Each side of a small indoor robot has one wheel that drives a toothed rubber track. It sits on a gearmotor's 3 mm D shaft, 2.5 mm over the flat, midway between a wall and a guard that are 6 mm apart. Two screw heads, 3.2 mm across and 1.3 high, stand on the wall 4.5 mm from the shaft's axis. The track's band is 1.4 mm thick and runs on a pitch radius of 11.16 mm, where 25 teeth fill a turn; they are 1.6 mm high, taper from 1.5 to 0.7 mm, and stand in two rows, 4.8 mm wide overall, with a gap that widens from 1.3 to 1.6 mm at their tips. The motor stalls at 30 mN m, the wheel must come off by hand once the guard is away, and 2,000 a year are needed.

At 2,000 a year a two-plate mould pays, and acetal slides well against wall, guard and track.

The rim has a radius of 10.46 mm, half a band under the pitch line. Its 25 grooves are 1.75 mm deep, 0.15 more than the teeth. A rib round the middle, 1.25 mm thick at the grooves' floors and 1 at the tip, runs between the tooth rows and keeps the track in line.

The recesses beside the 1.2 mm web clear the screw heads by 1.1 mm. These heads also limit the hub: at 5.2 mm across it passes them by 0.3. The hub is 5.6 mm long, so wall and guard shut it in with 0.2 mm at each end. The D bore has 0.1 mm of play and chamfered mouths.

The gate sits on a flat sunk 0.8 mm into the rim, where its stub stays clear of the band. The recesses' outer sides have 1 degree of draft, and the hub about 0.6.

The part in FreeCAD (millimetres):

```python
"""Drive wheel."""

import math
import FreeCAD as App
import Part
from FreeCAD import Vector

LUG_PITCH, LUGS = 5.5, 30  # as moulded
STRETCH = 1.02  # on the wheels, which gives 0.85 N of tension
BAND = 1.4
TEETH, WHEEL_TEETH = 2 * LUGS, 25  # inner teeth, and grooves in a wheel
TOOTH_H = 1.6
RIB_ROOT = 1.4
RIB_TIP = 1
TOOTH_PITCH = LUG_PITCH * LUGS / TEETH
LOOP_R = WHEEL_TEETH * TOOTH_PITCH / (2 * math.pi)
PITCH_R = STRETCH * LOOP_R
TRACK_ROOM = 6
SHAFT_D = 3
SHAFT_FLAT = 2.5
WHEEL_R = PITCH_R - BAND / 2
WHEEL_W, WHEEL_WEB, WHEEL_RIM, WHEEL_DRAFT, LEAD_IN = 4.8, 1.2, 1, 1, 0.3
GROOVE_ROOT, GROOVE_MOUTH, GROOVE_PLAY, GROOVE_R = 1.4, 2, 0.15, 0.6
HUB_D, HUB_PLAY, SHAFT_PLAY = 5.2, 0.2, 0.1  # a hub's ends run this far from wall and guard
GATE_SUNK = 0.8  # a flat keeps the gate's vestige, 0.5 at most, under the track's band

Z = Vector(0, 0, 1)


def wheel_blank(hub_d, hub_from):
    """Grooved rim with its guide rib, web and hub; +z faces the guard. The recesses clear the motor's screw heads."""
    root = WHEEL_R - TOOTH_H - GROOVE_PLAY
    rim, face, web = root - WHEEL_RIM, WHEEL_W / 2, WHEEL_WEB / 2
    lean = (face - web) * math.tan(math.radians(WHEEL_DRAFT))
    hub, hub_to = hub_d / 2, TRACK_ROOM / 2 - HUB_PLAY

    # groove, run on past the rim
    outline = [
        (root, -GROOVE_ROOT / 2),
        (WHEEL_R, -GROOVE_MOUTH / 2),
        (WHEEL_R + 1, -GROOVE_MOUTH / 2),
        (WHEEL_R + 1, GROOVE_MOUTH / 2),
        (WHEEL_R, GROOVE_MOUTH / 2),
        (root, GROOVE_ROOT / 2),
    ]
    points = [Vector(x, y, -TRACK_ROOM / 2) for x, y in outline]
    groove = Part.Face(Part.makePolygon(points + points[:1])).extrude(Vector(0, 0, TRACK_ROOM))
    corners = [e for e in groove.Edges if abs(e.CenterOfMass.x - root) < 0.01 and abs(e.CenterOfMass.z) < 0.01]
    groove = groove.makeFillet(GROOVE_R, corners)
    grooves = [groove.rotated(Vector(), Z, 180 + i * 360 / WHEEL_TEETH) for i in range(WHEEL_TEETH)]
    wheel = Part.makeCylinder(WHEEL_R, WHEEL_W, Vector(0, 0, -face)).cut(grooves)

    # guide rib
    points = [
        Vector(rim, 0, -RIB_ROOT / 2),
        Vector(rim, 0, RIB_ROOT / 2),
        Vector(WHEEL_R, 0, RIB_TIP / 2),
        Vector(WHEEL_R, 0, -RIB_TIP / 2),
    ]
    rib = Part.Face(Part.makePolygon(points + points[:1])).revolve(Vector(), Z, 360)
    wheel = wheel.fuse(rib)

    # gate flat; across it the track's teeth bear in their grooves, and carry the band
    wheel = wheel.cut(Part.makeBox(2 * GATE_SUNK, 2 * WHEEL_R, TRACK_ROOM, Vector(WHEEL_R - GATE_SUNK, -WHEEL_R, -TRACK_ROOM / 2)))

    recesses = [
        Part.makeCone(rim - lean, rim, face - web, Vector(0, 0, web)),
        Part.makeCone(rim, rim - lean, face - web, Vector(0, 0, -face)),
    ]
    wheel = wheel.cut(recesses)

    hub_halves = [
        Part.makeCone(hub, hub + lean, -hub_from, Vector(0, 0, hub_from)),
        Part.makeCone(hub + lean, hub, hub_to),
    ]
    wheel = wheel.fuse(hub_halves).removeSplitter()

    # where the web meets hub and rim
    web_edges = [e for e in wheel.Edges if isinstance(e.Curve, Part.Circle) and abs(abs(e.Curve.Center.z) - web) < 0.01]
    return wheel.makeFillet(WHEEL_WEB / 3, web_edges)


def bore_mouths(wheel):
    end = TRACK_ROOM / 2 - HUB_PLAY
    return [e for e in wheel.Edges if abs(abs(e.CenterOfMass.z) - end) < 0.01 and e.BoundBox.XMax < HUB_D / 2 - LEAD_IN]


wheel = wheel_blank(HUB_D, HUB_PLAY - TRACK_ROOM / 2)

# it slides onto the N20's D shaft, whose flat drives it; the hub stops on wall and guard
bore_r = (SHAFT_D + SHAFT_PLAY) / 2
flat = SHAFT_FLAT - (SHAFT_D - SHAFT_PLAY) / 2
half = math.sqrt(bore_r**2 - flat**2)
right, left = Vector(half, flat, -TRACK_ROOM), Vector(-half, flat, -TRACK_ROOM)
arc = Part.Arc(left, Vector(0, -bore_r, -TRACK_ROOM), right).toShape()
line = Part.LineSegment(right, left).toShape()
bore = Part.Face(Part.Wire([arc, line])).extrude(Vector(0, 0, 2 * TRACK_ROOM))
wheel = wheel.cut(bore)
wheel = wheel.makeChamfer(LEAD_IN, bore_mouths(wheel))

result = wheel
Part.show(result)
```
